- 100 a year, five in each prosthetic hand. The shaft carries a digit's slip clutch and passes its torque to two levers.
- Datum: middle of the knuckle housing, positions along the shaft in mm.
- Bearings: a bush of 7 mm bore on the near side, whose 5.1 mm lip begins at −4.65 and takes end thrust; a bush of 5 mm bore from 3 to 5.
- Clutch: a disc spring of 6.2 mm bore seats at −3.46 and pushes with 700 N. Two cones, 6 mm bore with flats 5.1 apart, lie between −2.7 and 2.15; the near one must slide.
- A 0.2 mm shim and a 5 mm DIN 471 ring close the stack at 2.95.
- Levers: 1.2 mm thick, from 6.55 to 7.75 on both sides, 5.03 mm bore with flats 3.5 apart.
- Torque: 3.2 N m when the clutch slips, shared by both levers. Greased.

Twisting hardly loads this shaft: 1.6 N m makes under 150 MPa even in its flatted ends. The lever flats decide the material. Each is only 1.2 mm long and 3.56 wide, so the edge pressure reaches 6 × 1,600 / (1.2 × 3.56²) = 630 MPa. Stainless 420, hardened to 50 HRC, takes that and also makes good journals.

The collar does three jobs in 1.14 mm of length: it is the near journal, it seats the disc spring, and it runs against the bush's lip. Next to it a 6 mm seat has two flats for the cones. They begin 0.2 mm before the sliding cone, so it never meets their end and takes the spring off the clutch.

Behind the seat the shaft drops to 5 mm for shim, ring groove and far journal. Both ends have flats with a shoulder, against which a lever sits.

It is turned and flatted soft, then hardened. Collar, seat and journals are ground in one holding, so they run true, and the flats last.

The part in FreeCAD (millimetres):

```python
"""Knuckle shaft. About z: a collar, which is the near journal and seats the disc spring, two flats for the cones, and the far journal; each end has two flats and a shoulder for a lever."""

import FreeCAD as App
import Part
from FreeCAD import Vector

FORK_Y = 6.55  # inner face of the knuckle fork
PIN_CHAMFER = 0.2
SLIP = 0.03  # play of a machined slip fit or a bonded pin
KNUCKLE_BUSH = (5, 7, 2)
BUSH_FLANGE = (8.5, 0.4)
COLLAR_BUSH = (7, 9, 1.4)
COLLAR_LIP = (5.1, 0.35)
END_FLOAT = 0.05  # the shaft's play toward each bush
WHEEL_Y = (-1.9, 1.9)
DRUM_Y = 5
COVER_Y = DRUM_Y - KNUCKLE_BUSH[2] + BUSH_FLANGE[1]  # inner face of the cover
SHAFT_D, SHAFT_FLATS = KNUCKLE_BUSH[0], 3.5
SHAFT_Y = (COLLAR_LIP[1] + END_FLOAT - DRUM_Y, COVER_Y - BUSH_FLANGE[1] - END_FLOAT)  # collar and circlip run between the bushes
CONE_SEAT, CONE_FLATS = 6, 5.1
CONE_FLANGE = 0.8
CONE_ROOM = 0.2  # the sliding cone stands so far off the middle, and off the near end of its flats
DISC_FREE = 1
DISC_SET = 0.24
CLIP_GROOVE = (4.8, 0.7)
PRESSURE_Y = (WHEEL_Y[0] - CONE_FLANGE, -CONE_ROOM)
FLATS_Y = (PRESSURE_Y[0] - CONE_ROOM, WHEEL_Y[1])
DISC_Y = PRESSURE_Y[0] - DISC_FREE + DISC_SET  # the collar's face
LEVER_T = 1.2
LEVER_Y = FORK_Y
LEVER_OUT = LEVER_Y + LEVER_T


def block(x0, x1, y0, y1, z0, z1):
    return Part.makeBox(abs(x1 - x0), abs(y1 - y0), abs(z1 - z0), Vector(min(x0, x1), min(y0, y1), min(z0, z1)))


def both_sides(shape):
    return [shape, shape.mirror(Vector(0, 0, 0), Vector(0, 1, 0))]


def turn(profile):
    """A body of revolution about z from corners (along, radius)."""
    points = [Vector(0, radius, z) for z, radius in profile]
    face = Part.Face(Part.makePolygon(points + points[:1]))
    return face.revolve(Vector(0, 0, 0), Vector(0, 0, 1), 360)


SHAFT_STEPS = [(-LEVER_OUT, SHAFT_D - SLIP), (SHAFT_Y[0], COLLAR_BUSH[0] - SLIP), (DISC_Y, CONE_SEAT - SLIP), (WHEEL_Y[1], SHAFT_D - SLIP),
               (SHAFT_Y[1] - CLIP_GROOVE[1], CLIP_GROOVE[0]), (SHAFT_Y[1], SHAFT_D - SLIP), (LEVER_OUT, 0)]  # where each diameter begins

steps = [(z, d / 2) for (z0, d), (z1, _) in zip(SHAFT_STEPS, SHAFT_STEPS[1:]) for z in (z0, z1)]
end, r = steps[-1]
shaft = turn([(-end, 0), (-end, r - PIN_CHAMFER), (PIN_CHAMFER - end, r), *steps[1:-1], (end - PIN_CHAMFER, r), (end, r - PIN_CHAMFER), (end, 0)])
flats = both_sides(block(-SHAFT_D, SHAFT_D, (CONE_FLATS - SLIP) / 2, SHAFT_D, *FLATS_Y))
for side in (-1, 1):
    flats += both_sides(block(-SHAFT_D, SHAFT_D, (SHAFT_FLATS - SLIP) / 2, SHAFT_D, side * LEVER_Y, side * end))
shaft = shaft.cut(flats).removeSplitter()

result = shaft
Part.show(result)
```
